This beam carries a welding head and runs through a carriage on rollers 920 mm apart. Positions in mm: (x from tail, z from mid-height). Nose plate at x 3000, tail cap at 0. Vee rails, 50 wide, stand at z ±80; the rack's seat is 40 behind their middle. Inside run 19, 19 and 12 mm cables, leaving in front at (2960, -37) through a 54 mm grommet.

Behind: rack, ten M8, x 167.7 + 188.5k, z -46; stops, M10, (188 and 2592 ±15, 58); cams, M5, (975, 995; -24.5), (2885, 2905; 6.5); cable clamp, M6 through, (31; -64, -19).

Front: reel post, M10, (90 ±30, -17 ±30); conduit, M8, (277 ±32, -20), (1915 and 2525 ±19, 44), M6, (675 and 1602, 36 ±13); controller arm, M6, (2890 ±26, -45 and 50).

The head weighs 690 N, 2552 beyond the front rollers; sag matters most. Flux dust. 30 a year.

Sag decides the section. I take a hollow section 160 x 80 x 8 in S355, sawn to 3000 mm. With the rails welded on, its second moment of area rises from about 10.7 to 20.2 million mm⁴. Bending beyond the front rollers then lowers the head by 690 x 2552³ / (3 x 206,000 x 20.2 million) = 0.9 mm, against 1.7 mm for the bare tube. Stress is no issue: the head adds 690 x 2552 / 200,000 = 9 N/mm².

The tube is also the cable duct. Inside it is 64 mm wide, so the three cables, 50 mm together, fit side by side.

Nobody can hold a nut inside a 3 m tube. Most fittings therefore screw into threads in the 8 mm wall, which gives an M10 screw five turns. Each hole goes through one wall only.

The holes are drilled in the set-up that machines the welded rails, so that rack and rails agree. A 20 mm vent sits in the front wall.

CAD program (build123d, mm):

```python
"""Boom."""

import math
from build123d import *

CLEAR = {4: 4.5, 5: 5.5, 6: 6.6, 8: 9, 10: 11, 12: 13.5, 16: 17.5}
CORNERS = [(-1, -1), (1, -1), (1, 1), (-1, 1)]
LIFT = (-350, 840)  # 1800 under the boom at the top
REACH = (-1100, 700)
OVERRUN = 12  # from the limit switch at the end of a travel to its hard stop
LIFT_ENDS, REACH_ENDS = ((low - OVERRUN, high + OVERRUN) for low, high in (LIFT, REACH))
BOOM_L, BOOM_H, BOOM_W, BOOM_R = 3000, 160, 80, 12
BOOM_WALL = 8
BOOM_TAIL = -1190
BOOM_Z = 1062
WELD_CABLE_EXIT = (1770, 1025)
EXIT_D = 54
CLEAT_X = 31
CLEAT_Z = -41.5
CLEAT_SCREWS = [(0, -22.5), (0, 22.5)]
MODULE = 3
PINION_TEETH = 24
RACK_TEETH = 200
RACK_PITCH = math.pi * MODULE
RACK_L = RACK_TEETH * RACK_PITCH
RACK_HOLES = [(RACK_L * (k + 0.5) / 10, 16) for k in range(10)]
RIB_L = 520
SWITCH_AXIS = 12.5
BRACKET_T = 6
BOOM_SWITCH_X = (570, 530)
BOOM_SWITCH_Z = 1053
SWITCH_TRACK = BRACKET_T / 2 + SWITCH_AXIS
CAM_LEAD = 20
CAM_HOLES = (45, 65)
BOOM_CAMS = [(x - end - s * CAM_LEAD, BOOM_SWITCH_Z + s * SWITCH_TRACK, s) for s, x, end in zip((1, -1), BOOM_SWITCH_X, REACH)]  # x, z, way
STOP_L = 60
STOP_HOLES = (-15, 15)
BOOM_STOP_Z = 1120
BOOM_STOP_X = [s * (RIB_L + STOP_L) / 2 - end for s, end in zip((1, -1), REACH_ENDS)]
PINION_X = -372
PINION_Z = 964
RACK_X, RACK_Z = PINION_X - 79 * RACK_PITCH, PINION_Z + MODULE * PINION_TEETH / 2
POST_Z = 1045
POST_PLATE_X = -1100
POST_BOLTS = [(30 * i, 30 * k) for i, k in CORNERS]
CONDUIT_D = 15
SMALL_CLAMP, LARGE_CLAMP = (42, 16, CONDUIT_D, 26, 0), (70, 24, 30, 52, 0.8)  # DIN 3015: length, height of a half, bore, screws apart, gap
CONDUIT_CLAMPS = [(-515, 1098), (412, 1098)]
STAY_Z = 1106
STAY_BOLT_X = (-19, 19)
STAYS = [(725, 58, 12), (1335, 232, 35)]  # x, clamp above the bolts, slope of the conduit
ANGLE_AT = (-913, 1062)
ANGLE_BOLTS = [(-32, -20), (32, -20)]
ARM_X = 1700
ARM_CLAMP_Z = (1017, 1112)
CUT = Mode.SUBTRACT
FACING = {"+Z": Rot(0, 0, 0), "-Z": Rot(180, 0, 0), "+X": Rot(0, 90, 0), "-X": Rot(0, -90, 0), "+Y": Rot(-90, 0, 0), "-Y": Rot(90, 0, 0)}


def facing(way, x=0, y=0, z=0):
    """A place whose own z points that way."""
    return Pos(x, y, z) * FACING[way]


def ends(span):
    return tuple(sorted(span)) if isinstance(span, tuple) else (-span / 2, span / 2)


def pad(axis, sketch, span, mode=Mode.ADD):
    """Extrudes a sketch over a span of the axis."""
    low, high = ends(span)
    plane = {"X": Plane.YZ.offset(low), "Y": Plane.XZ.offset(-high), "Z": Plane.XY.offset(low)}[axis]
    extrude(plane * sketch, amount=high - low, dir=plane.z_dir, mode=mode)


def rod(axis, d, span, *spots, mode=Mode.ADD):
    low, high = ends(span)
    with Locations(*[facing("+" + axis, *point(axis, (low + high) / 2, spot)) for spot in spots or [(0, 0)]]):
        Cylinder(d / 2, high - low, mode=mode)


def point(axis, along, spot):
    k = "XYZ".index(axis)
    return [*spot[:k], along, *spot[k:]]


def hole(axis, d, span, *spots):
    rod(axis, d, span, *spots, mode=CUT)


def slab(axis, u, v, r, span, mode=Mode.ADD):
    """A rectangle with round corners, extruded."""
    (u0, u1), (v0, v1) = ends(u), ends(v)
    with BuildSketch() as outline:
        with Locations(((u0 + u1) / 2, (v0 + v1) / 2)):
            RectangleRounded(u1 - u0, v1 - v0, r)
    pad(axis, outline.sketch, span, mode)


front, back = (-BOOM_W / 2, BOOM_WALL + 1 - BOOM_W / 2), (BOOM_W / 2 - BOOM_WALL - 1, BOOM_W / 2)
on_boom = lambda spots: [(x - BOOM_TAIL, z - BOOM_Z) for x, z in spots]
with BuildPart() as boom:
    slab("X", BOOM_W, BOOM_H, BOOM_R, (0, BOOM_L))
    slab("X", BOOM_W - 2 * BOOM_WALL, BOOM_H - 2 * BOOM_WALL, BOOM_R - BOOM_WALL, (0, BOOM_L), CUT)
    hole("Y", 8, back, *on_boom((RACK_X + x, RACK_Z + z) for x, z in RACK_HOLES))
    hole("Y", 5, back, *on_boom((x + s * along, z) for x, z, s in BOOM_CAMS for along in CAM_HOLES))
    hole("Y", 10, back, *on_boom((x + along, BOOM_STOP_Z) for x in BOOM_STOP_X for along in STOP_HOLES))
    hole("Y", CLEAR[6], back, *[(CLEAT_X + x, CLEAT_Z + z) for x, z in CLEAT_SCREWS])
    hole("Y", 10, front, *on_boom((POST_PLATE_X + x, POST_Z + z) for x, z in POST_BOLTS))
    hole("Y", 8, front, *on_boom([*((x + along, STAY_Z) for x, _, _ in STAYS for along in STAY_BOLT_X), *((ANGLE_AT[0] + x, ANGLE_AT[1] + z) for x, z in ANGLE_BOLTS)]))
    hole("Y", 6, front, *on_boom((x, z + s * SMALL_CLAMP[3] / 2) for x, z in CONDUIT_CLAMPS for s in (-1, 1)))
    hole("Y", 6, front, *on_boom((ARM_X + s * LARGE_CLAMP[3] / 2, z) for z in ARM_CLAMP_Z for s in (-1, 1)))
    hole("Y", 20, front, (BOOM_L / 2 - 20, 0))  # vent
    hole("Y", EXIT_D, front, *on_boom([WELD_CABLE_EXIT]))

result = boom.part
```
